Design the quarter of a round stand's rim that closes round its power panel. Radii run from the stand's centre, heights from the floor, and angles from one end of the quarter.

- It stands on a steel plate of radius 330, top at 20. Two 4.5 mm holes come up through the plate at radius 285, at 3.75° and 86.25°.
- It covers the edge of a deck of radius 264, top at 70.
- The power panel faces outward at 30°, 304 from the centre. It is 136 wide and reaches from 20 to 62.
- Behind the panel a steel cover, 138.6 wide and 58 high at its top, runs inward.
- At 75° a 24 GHz radar with its face at radius 259 looks out level through the rim.
- People step on it: 800 N anywhere.
- Stay within radius 375. Indoors, painted white to match the figure. 20 a year.

The radar rules out metal, and 20 a year can't pay for a mould, so this is sintered PA12. The wall is 4 mm on top and 3 mm on the sloping outside. Ribs 3 mm thick stand on the plate every 7.5° and carry a footstep straight down. The radar looks out between two of them. The inner lip reaches in to radius 258 and laps 6 mm over the deck's edge.

Ribs can't stand where the panel and its cover are. There I leave a niche with 0.8 mm of play round the panel and 4 mm cheeks beside it. A solid lintel about 12 mm thick bridges the gap. Between the nearest full ribs it spans about 190 mm, so 800 N gives 38 N·m. Over a section 55 × 12 mm that is 29 MPa, against roughly 45 for this nylon. That is the weak spot, and it needs a load test.

Two 12 mm posts take tapping screws from below.

The model, in build123d:

```python
"""Panel segment."""

import math
from collections import namedtuple
from build123d import *

DECK_TOP = 70
WALL = 3
PILOT = {2.2: 1.7, 2.9: 2.3, 3.5: 2.8}  # for tapping screws in nylon
FAR = 400
Z = Vector(0, 0, 1)


def spots(out, points):
    """Places on a face, each with its z along out."""
    return [Location(Plane(Vector(p), z_dir=out)) for p in points]


def ring_of(diameter, count, start=0):
    turns = [math.radians(start + 360 * k / count) for k in range(count)]
    return [(diameter / 2 * math.cos(t), diameter / 2 * math.sin(t)) for t in turns]


def level(z, points):
    return [(x, y, z) for x, y in points]


def rod(a, b, d):
    return Solid.make_cylinder(d / 2, (Vector(b) - Vector(a)).length, Plane(Vector(a), z_dir=Vector(b) - Vector(a)))


def block(x0, x1, y0, y1, z0, z1):
    return Solid.make_box(abs(x1 - x0), abs(y1 - y0), abs(z1 - z0), Plane((min(x0, x1), min(y0, y1), min(z0, z1))))


def cut(*tools):
    add(list(tools), mode=Mode.SUBTRACT)


def drill(places, d, depth):
    cut(*[rod((0, 0, 0), (0, 0, -depth), d).moved(at) for at in places])


FOOT_HIGH = 5
BALLAST_T = 15
FLOOR = FOOT_HIGH + BALLAST_T
DECK_D = 528
RING_IN, RING_OUT, RING_TOP, RING_TURN = 258, 339, 76, 60
RING_WALL, RING_RIBS, RIB_IN = 4, [7.5 * (k + 0.5) for k in range(12)], DECK_D / 2 + 2  # the ribs stand on the ballast plate, and bear a tread
RING_SCREWS = [ring_of(570, 1, a)[0] for a in (RING_RIBS[0], RING_RIBS[-1])]
Cover = namedtuple("Cover", "start length inside high feet")
INLET_COVER = Cover(205, 97, 137, 38, (9, 80))
COVER_T = 0.8
PANEL_Y = 304
PANEL_W = 136
PANEL_H = 42
PANEL_GAP = 0.8
LINTEL_W = 220


def ring_section(wall):
    with BuildSketch(Plane.XZ) as cross:
        with BuildLine():
            FilletPolyline((RING_IN - wall, RING_TOP - wall), (RING_OUT + 3 - wall, RING_TOP - 2 - wall), (RING_OUT - 9 - wall, FLOOR - wall), radius=17 - wall)
            Polyline((RING_OUT - 9 - wall, FLOOR - wall), (RING_IN - wall, FLOOR - wall), (RING_IN - wall, RING_TOP - wall))
        make_face()
    return cross.sketch


def make_ring_segment(*inside):
    with BuildPart() as ring:  # a quarter of the ring, for the printer's room
        revolve(ring_section(0), Axis.Z, 90)
        fillet(ring.edges().filter_by(GeomType.CIRCLE).group_by(Axis.Z)[-1], 3)
        room = Solid.revolve(ring_section(RING_WALL).face(), 90, Axis.Z).cut(
            rod((0, 0, DECK_TOP), (0, 0, FAR), DECK_D), *[rod((x, y, 0), (x, y, FAR), 12) for x, y in RING_SCREWS],
            *[block(RIB_IN, FAR, -WALL / 2, WALL / 2, 0, FAR).rotate(Axis.Z, a) for a in RING_RIBS],
            block(RIB_IN, FAR, 0, WALL, FLOOR + 30, FAR), block(0, WALL, RIB_IN, FAR, FLOOR + 30, FAR), *inside)
        cut(room)
        drill(spots(-Z, level(FLOOR, RING_SCREWS)), PILOT[3.5], 14)
    return ring.part


roof, face = FLOOR + PANEL_H + PANEL_GAP, PANEL_Y - 1
bay = lambda wide, y0, y1, z0, z1: block(-wide / 2, wide / 2, y0, y1, z0, z1).rotate(Axis.Z, -RING_TURN)
lintel = bay(LINTEL_W, 0, FAR, roof, FAR).cut(rod((0, 0, 0), (0, 0, FAR), 2 * RIB_IN))
with BuildPart() as ring:  # its niche closes round the power panel with cheeks, and a solid lintel spans the inlet's cover
    add(make_ring_segment(lintel, bay(PANEL_W + 2 * (PANEL_GAP + RING_WALL), face, FAR, 0, roof + 1)))
    cut(bay(PANEL_W + 2 * PANEL_GAP, face, FAR, 0, roof), bay(INLET_COVER.inside + 2 * (COVER_T + 1), 0, face, 0, roof))

result = ring.part
```
